- Presses a fibre ferrule on to a lens block and keeps it there for the module's life; it must come off for rework.
- Datum: the plane where ferrule and lens meet (x 0), board at z 0, mm.
- Ferrule: back face at x -4, 7 wide, z 0.25 to 3.25. A ribbon 3.1 wide leaves it at z 1.75 and must never touch an edge.
- Lens: back face at x 6.6, top at z 3.5. A barb on its back stands out 0.3 at z 2.55.
- Fitted from above, straight toward the board, after the ferrule is on.
- Room: up to z 4.5, y ±3.8, x -6 to 8.
- Force wanted: a few newtons, from 0 to 90 °C. One a module, 200,000 a year.

Pressing two faces 10.6 apart from above suits a U of spring strip. It is stamped from stainless spring steel 301, 0.2 thick and 6.6 wide, with inside bend radii of 0.8.

The legs lean inward to knees at z 1.4, where the free gap is 10.2. Ferrule and lens spread them by 0.4 in all, which I estimate gives about 4 N; that needs measuring. Below the knees the legs flare out again, so the clip opens itself as it is pushed down. The rear knee snaps past the lens's barb, which stops the clip from lifting.

The front leg is forked round the ribbon with a slot 3.5 wide, 0.2 clear at each side. The slot runs on into the back as far as x -3, so no cross edge can reach the ribbon when the clip is fitted. The back's top lies at z 3.9, inside the 4.5 allowed.

The model, in OpenSCAD:

```openscad
// Ferrule clip. Its flared legs spread over ferrule and lens, and press the one on to the other; as drawn, its back lies 0.2 above the lens.

$fn = 96;

MT_SHORT = 4;
FORK_WIDTH = 3.5;
LENS_LENGTH = 6.6;
CLIP = 0.2;
CLIP_R = 0.8;
CLIP_WIDTH = 6.6;
CLIP_TOP = 3.8;
CLIP_KNEE = 1.3;
CLIP_TIP = 0.55;
CLIP_FORK = 1;
CLIP_OUT = 0.9;
CLIP_GRIP = 0.35;
CLIP_FLARE = 0.25;

CLIP_LEG = [[CLIP_FLARE, CLIP_TIP], [-CLIP_GRIP, CLIP_KNEE], [CLIP_OUT, CLIP_TOP]];  // how far it stands off the face that it presses, and how high
CLIP_PATH = concat(
    [for (p = CLIP_LEG) [-MT_SHORT - CLIP / 2 - p[0], p[1]]],
    [for (i = [2:-1:0]) [LENS_LENGTH + CLIP / 2 + CLIP_LEG[i][0], CLIP_LEG[i][1]]]
);

function heading(a, b) = atan2(b[1] - a[1], b[0] - a[0]);
function left(angle) = [-sin(angle), cos(angle)];

// corner b of the path a-b-c, rounded to radius r and shifted to the left by side
function bend(a, b, c, r, side) =
    let (
        start = heading(a, b),
        turn = heading(b, c) - start,
        radius = sign(turn) * r,
        centre = b - r * tan(abs(turn) / 2) * [cos(start), sin(start)] + radius * left(start),
        steps = ceil(abs(turn) / 360 * $fn)
    )
    [for (i = [0:steps]) centre - (radius - side) * left(start + turn * i / steps)];

// the whole path with rounded corners, shifted to the left by side
function edge(path, r, side) =
    let (n = len(path) - 1)
    concat(
        [path[0] + side * left(heading(path[0], path[1]))],
        [for (i = [1:n - 1]) each bend(path[i - 1], path[i], path[i + 1], r, side)],
        [path[n] + side * left(heading(path[n - 1], path[n]))]
    );

function reverse(list) = [for (i = [len(list) - 1:-1:0]) list[i]];

module clip() {
    rotate([90, 0, 0])
        linear_extrude(CLIP_WIDTH, center = true)
            polygon(concat(
                edge(CLIP_PATH, CLIP_R + CLIP / 2, CLIP / 2),
                reverse(edge(CLIP_PATH, CLIP_R + CLIP / 2, -CLIP / 2))
            ));
}

// the front leg is forked round the ribbon, on into the back
module fork() {
    translate([-2 * MT_SHORT, -FORK_WIDTH / 2, 0])
        linear_extrude(CLIP_TOP + CLIP)
            offset(r = CLIP) offset(delta = -CLIP)
                square([MT_SHORT + CLIP_FORK, FORK_WIDTH]);
}

difference() {
    clip();
    fork();
}
```
